Needed: 120 a year of the screw that moves a hand-worked stage by 152.4 mm, 1 mm a turn. Distances run from the housing's end face, plus toward the knob.

- Nuts: M10x1, working between -190 and -13.6.
- Far bearing: bore 6, from -196 to -191.
- A barrel surrounds the screw: bore 12 from -13 to 4, then 18 up to 44.
- Thrust bearings: two of bore 8, with a shim between them, from 44 to 59. A nut M8x1, 4 thick, clamps them.
- Slip clutch: its hub bears on that nut at 63 and has a 6 mm bore from 66 to 78. Springs and a washer follow up to 81.5, then a stiff nut M6, 7 high. The springs press with 150 N.

The clutch slips at 0.18 N·m, which leaves about 130 N of thrust at an obstacle. The barrel is slid over the screw from the knob's end, and both go into the housing together. Clean laboratory air, light grease.

One turned piece carries the nuts, both bearing seats and the clutch, so all of them run on one axis. Stainless steel 303 turns well and needs no plating in a laboratory.

The M10x1 thread runs from -191 to -10 and covers the nuts' whole path. Next comes an 11 mm shank. It passes the barrel's 12 mm bore, and its end at 44 is the shoulder for the thrust bearings. Their seat is 8.005 mm, a light press. An M8x1 thread from 59 to 65 takes the clamping nut. Then a 5.96 mm journal guides the clutch hub, and an M6 thread ends the screw at 89.

The thinnest place is the 4.6 mm relief before the M6 thread. The springs' 150 N gives 9 MPa there, and the full 0.18 N·m would add 9 MPa of shear. Running the stiff nut on loads it far more: the nut's locking friction may reach 3 N·m, which is 157 MPa of shear, or 272 MPa together with the tension. Soft 303 yields at about 240 MPa, so the bar must be cold-drawn, with a yield strength of at least 350 MPa.

At 286 mm the screw is slender, so both ends are turned close to the collet and the long thread is cut last, against the tailstock and with a follow rest, because 190 mm stand out of the collet, 19 times the diameter. Without the tailstock, a side force of 10 N would bend the free end by 0.24 mm. Its point runs in a 60° centre in the end face at -197, drilled 1.6 mm and 3.35 mm wide at its mouth, which is made while that end is still close to the collet.

The part in CadQuery (millimetres):

```python
"""Lead screw."""

import cadquery as cq

RUN = 0.04  # play of a running fit, taken off the shaft
SEAT = 0.01  # interference of a bearing in its housing; half as much on its shaft
TRAVEL = 152.4
LEAD_D = 10
HOUSING_L = 198
FAR_WALL = 8
NUT_L = 14
NUT_GAP = 2
HALF_NUT_L = 8
NUT_SET = NUT_L + NUT_GAP + HALF_NUT_L
CHANNEL = (FAR_WALL - HOUSING_L, FAR_WALL - HOUSING_L + TRAVEL + NUT_SET)
THRUST_AT = 44
THRUST_W = 7
THRUST_SHIM = (8.1, 12, 1)
THRUST_END, LEAD_THREAD = THRUST_AT + 2 * THRUST_W + THRUST_SHIM[2], (CHANNEL[0] - 1, -10)
LOCK_NUT_THREAD = (THRUST_END, THRUST_END + 6)
CLUTCH_FLOOR = 78
CLUTCH_SPRING, CLUTCH_WASHER = (6.2, 12.5, 1.9), (6.4, 12, 1.6)  # 150 N: the knob slips at 0.18 N m, which leaves about 130 N at an obstacle
CLUTCH_THREAD = (CLUTCH_FLOOR + CLUTCH_SPRING[2] + CLUTCH_WASHER[2], 89)
CENTRE = (1.6, 3.35, 3.5)  # drill, mouth and depth of the centre hole for the tailstock


def turned(*corners):
    """A half section of (diameter, z) corners, revolved about z."""
    return (
        cq.Workplane("XZ")
        .polyline([(d / 2, z) for d, z in corners])
        .close()
        .revolve(360, (0, 0, 0), (0, 1, 0))
    )


def stepped(start, *steps, edge=0.3):
    """A shaft along z from start, in (diameter, up to z) steps, with both ends chamfered."""
    corners, z = [], start
    for d, to in steps:
        corners += [(d, z), (d, to)]
        z = to
    first, last = steps[0][0], steps[-1][0]
    return turned((0, start), (first - 2 * edge, start), (first, start + edge), *corners[1:-1], (last, z - edge), (last - 2 * edge, z), (0, z))


def thread_start(d, at, way, size=0.7):
    """The chamfer with which a thread on a shaft's step begins; it runs on that way along z."""
    return turned((d - 2 * size, at), (d, at), (d, at + way * size))


def centre_hole(at):
    """A 60 degree centre in the end face at the shaft's start; it runs in along z."""
    drill, mouth, depth = CENTRE
    return turned((0, at), (mouth, at), (drill, at + (mouth - drill) / 2 * 3 ** 0.5), (drill, at + depth), (0, at + depth))


(far, near), (tail, end) = LEAD_THREAD, CLUTCH_THREAD
screw = (
    stepped(far - 6, (6 + SEAT / 2, far), (LEAD_D, near), (8.4, near + 3), (11, THRUST_AT), (8 + SEAT / 2, THRUST_END - 2), (6.6, THRUST_END), (8, LOCK_NUT_THREAD[1]),
            (6 - RUN, tail - 1.5), (4.6, tail), (6, end))
    .cut(thread_start(LEAD_D, far, 1))
    .cut(thread_start(8, LOCK_NUT_THREAD[1], -1))
    .cut(centre_hole(far - 6))
)

result = screw
```
